On the back of a robot's locker door, this part enters a solenoid lock and keeps the door shut against 210 N. Measured from the door plate's inner face, the lock's slot begins at 8 mm and ends at 34 mm, and the outward pull is taken by the inner face of a 4 mm wide hook at 25 mm; the slot reaches from 1.4 mm below to 2 mm above its centreline, and the hook's middle lies 3.5 mm to one side of two M4 nuts, which sit in the plate 10 and 21 mm above that line. The door swings in on a radius of 295 mm, its position has to be set by half a millimetre, and 1,200 parts are needed a year.

A bent tongue with a window does the job in one piece of 2 mm stainless steel, which wears well under the hook and needs no coating. It is cut by laser and folded once.

The tongue is 17 mm wide and ends 30 mm behind the plate, 4 mm short of the slot's end. In the slot it has 0.4 mm below and 1 mm above. The window of 13 x 12 mm gives the hook room to the side, and a 5 mm web behind it takes the pull. That web bends with 210 x 13/4 = 683 N mm, or 82 MPa.

The upright leg is loaded more: 210 N at 6.2 mm from the lower screw head's edge makes 115 MPa, against a yield of about 205 MPa. Its two holes are 5 mm for M4, so the striker can be shifted to its lock before the screws are tightened.

On an open door the tongue's two free corners stand 30 mm out where people reach into the locker. Square corners could cut a hand there, so they are rounded to 3 mm, and all edges are deburred before the part is folded. The web keeps its full 5 mm over the middle 11 mm, where it bends most.

CAD program (CadQuery, mm):

```python
"""Striker. It is set to its lock in two wide holes. y points into the locker: the door plate's inner face lies at y = -217, and the slot's centreline at z = 0."""

import cadquery as cq

CAB_W = 434
DOOR_Y = -CAB_W / 2
LOCK_Y = -209
HOOK_Y = 17
STRIKER_T = 2
STRIKER_W = 17
STRIKER_WINDOW = 13
STRIKER_SCREW_Z = (10, 21)
STRIKER_HOLE = 5
STRIKER_TIP_R = 3  # people reach past the tongue's free corners; all edges are deburred too

catch = LOCK_Y + HOOK_Y
top = STRIKER_SCREW_Z[1] + 6
tip = catch + 5

# The bent sheet, with an inside radius of its own thickness
striker = (
    cq.Workplane("YZ")
    .polyline([
        (DOOR_Y, top),
        (DOOR_Y, -STRIKER_T / 2),
        (tip, -STRIKER_T / 2),
        (tip, STRIKER_T / 2),
        (DOOR_Y + STRIKER_T, STRIKER_T / 2),
        (DOOR_Y + STRIKER_T, top),
    ])
    .close()
    .extrude(STRIKER_W / 2, both=True)
)
striker = striker.edges(
    cq.selectors.NearestToPointSelector((0, DOOR_Y + STRIKER_T, STRIKER_T / 2))
).fillet(STRIKER_T)
striker = striker.edges("|X and <Y and <Z").fillet(2 * STRIKER_T)
striker = striker.faces(">Y").edges("|Z").fillet(STRIKER_TIP_R)

window = (
    cq.Workplane("XY", origin=(0, catch - 12 / 2, 0))
    .box(STRIKER_WINDOW, 12, 2 * STRIKER_T)
    .edges("|Z")
    .fillet(0.8)
)
holes = (
    cq.Workplane("XZ", origin=(0, DOOR_Y, 0))
    .pushPoints([(0, z) for z in STRIKER_SCREW_Z])
    .circle(STRIKER_HOLE / 2)
    .extrude(-STRIKER_T)
)

result = striker.cut(window).cut(holes)
```
